- Fixed internal gear of a planetary stage: with a 14-tooth sun it must give 9:1 at the carrier.
- Meshes with three planets: 48 teeth, module 0.3, 20°, shift +0.217, tips 15.05 mm, 9 mm wide, on a 9.5 mm radius.
- Sits in an aluminium tube of 37.02 mm bore. Its front face (the datum) meets a lip of 35.2 mm bore, 1.2 mm high, with 16 even notches 3.34 mm wide that reach out to 36.9 mm diameter. A ball bearing's outer ring, 37 mm across, sits against the lip's far side.
- The bore has an undercut over the first 1.5 mm behind the lip.
- A shim, 34.6 x 36.8 mm, bears on the rear face, 9 mm back.
- Torque on it: 27.4 N m at stall, 8.7 rated. Greased, -20 to 60 °C.
- We can't nitride. 1,500 a year.

A ratio of 9 with a 14-tooth sun asks for 8 × 14 = 112 teeth. A shift of -0.103 closes the mesh at 9.5 mm. The outside is 37 mm, which leaves 1.36 mm of steel behind the tooth roots.

Quenching would warp so thin a ring, and nitriding is out. It is therefore turned from 42CrMo4 tube already tempered to about 30 HRC, and the teeth are broached last. The flanks see an estimated 730 MPa at stall.

The ring is bonded in the tube. The bond works at 27,400 / 18.5 / (π × 37 × 7.3) = 1.75 MPa. Sixteen milled dogs, 3.3 mm wide, engage the notches in case it lets go; alone they would bear about 150 MPa. They are 1.1 mm high, less than the lip, so the front face seats first and the dogs never touch the bearing beyond.

The model, in CadQuery:

```python
"""Ring gear, about the z axis. Its front face, the datum, is at z = 20 and its rear face at z = 11; the dogs point to +z."""

import math
import cadquery as cq

HEIGHT = 26.5
LEAD_IN = 0.3  # chamfer on the dogs' flanks; the front bearing also lies so far inside the tube's end
EDGE = 0.2  # broken edge
SLIP = 0.02  # the ring's outside is so much under the tube's bore: room for the bond, yet close enough to centre the ring
OUTPUT_BEARING = (30, 37, 4, 2, 24)  # 6706-2RS, one at each end of the carrier, back to back
MOUNT_BORE = OUTPUT_BEARING[1] + SLIP  # the tube's bore, G7
MODULE = 0.3
PRESSURE_ANGLE = 20
RING_TEETH = 112
RING_SHIFT = -0.103
THINNING = 0.012
RING_BORE = 33.1
RING_W = 9
RING_D, RING_ROOT_D = MOUNT_BORE - SLIP, MODULE * (RING_TEETH + 2.5 + 2 * RING_SHIFT)
DOGS, DOG_W, DOG_H, DOG_BORE, DOG_D = 16, 3.3, 1.1, 35, 36.8  # on the ring gear's rim, bedded in notches of the mount's lip
MOUNT_TOP = 25.5
LIP_H = 1.2
FRONT_BEARING_Z = MOUNT_TOP - LEAD_IN - OUTPUT_BEARING[2]
RING_TOP = FRONT_BEARING_Z - LIP_H
RING_Z = RING_TOP - RING_W


def polar(radius, angle):
    return radius * math.cos(math.radians(angle)), radius * math.sin(math.radians(angle))


def turned(*corners):
    """A turned piece, from its half section's corners (diameter, z)."""
    section = cq.Workplane("XZ").polyline([(d / 2, z) for d, z in corners]).close()
    return section.revolve(360, (0, 0, 0), (0, 1, 0))


def tooth_flank(teeth, shift, thinning, low, high, steps=4):
    """An involute flank between two radii: (radius, angle from the tooth's middle)."""
    alpha = math.radians(PRESSURE_ANGLE)
    base = MODULE * teeth / 2 * math.cos(alpha)
    at_base = (math.pi / 2 + 2 * shift * math.tan(alpha) - thinning / MODULE) / teeth + math.tan(alpha) - alpha
    first, last = (math.sqrt(max((r / base) ** 2 - 1, 0)) for r in (low, high))
    rolls = [math.sqrt(first**2 + (last**2 - first**2) * k / steps) for k in range(steps + 1)]
    return [(base * math.hypot(1, t), math.degrees(at_base - t + math.atan(t))) for t in rolls]


def toothed(teeth, flank, root, tip):
    """A gear's outline with a tooth on +x; arcs through the root and tip radii join the flanks."""
    pitch = 360 / teeth
    (low, wide), (high, narrow) = flank[0], flank[-1]
    outline = cq.Workplane("XY").moveTo(*polar(low, -wide))
    for k in range(teeth):
        turn = k * pitch
        outline = (
            outline.spline([polar(r, turn - a) for r, a in flank[1:]], includeCurrent=True)
            .threePointArc(polar(tip, turn), polar(high, turn + narrow))
            .spline([polar(r, turn + a) for r, a in flank[-2::-1]], includeCurrent=True)
            .threePointArc(polar(root, turn + pitch / 2), polar(low, turn + pitch - wide))
        )
    return outline.close()


RING_FLANK = tooth_flank(RING_TEETH, RING_SHIFT, -THINNING, RING_BORE / 2, RING_ROOT_D / 2 - 0.2 * MODULE)  # of a gap

dog_rim = turned(
    (DOG_BORE, RING_TOP),
    (DOG_D, RING_TOP),
    (DOG_D, RING_TOP + DOG_H - EDGE),
    (DOG_D - 2 * EDGE, RING_TOP + DOG_H),
    (DOG_BORE, RING_TOP + DOG_H),
)
dog = (
    cq.Workplane("YZ")  # flanks of a dog, with its lead-in
    .polyline([
        (-DOG_W / 2, RING_TOP),
        (DOG_W / 2, RING_TOP),
        (DOG_W / 2, RING_TOP + DOG_H - LEAD_IN),
        (DOG_W / 2 - LEAD_IN, RING_TOP + DOG_H),
        (-DOG_W / 2 + LEAD_IN, RING_TOP + DOG_H),
        (-DOG_W / 2, RING_TOP + DOG_H - LEAD_IN),
    ])
    .close()
    .extrude(RING_D)
    .intersect(dog_rim)
)

ring = turned(
    (RING_BORE - 1, RING_Z),
    (RING_D - 2 * EDGE, RING_Z),
    (RING_D, RING_Z + EDGE),
    (RING_D, RING_TOP - 2 * LEAD_IN),
    (DOG_D, RING_TOP),
    (RING_BORE - 1, RING_TOP),
)
for k in range(DOGS):
    ring = ring.union(dog.rotate((0, 0, 0), (0, 0, 1), k * 360 / DOGS))
ring = ring.cut(toothed(RING_TEETH, RING_FLANK, RING_BORE / 2, RING_ROOT_D / 2).extrude(HEIGHT))

result = ring
```
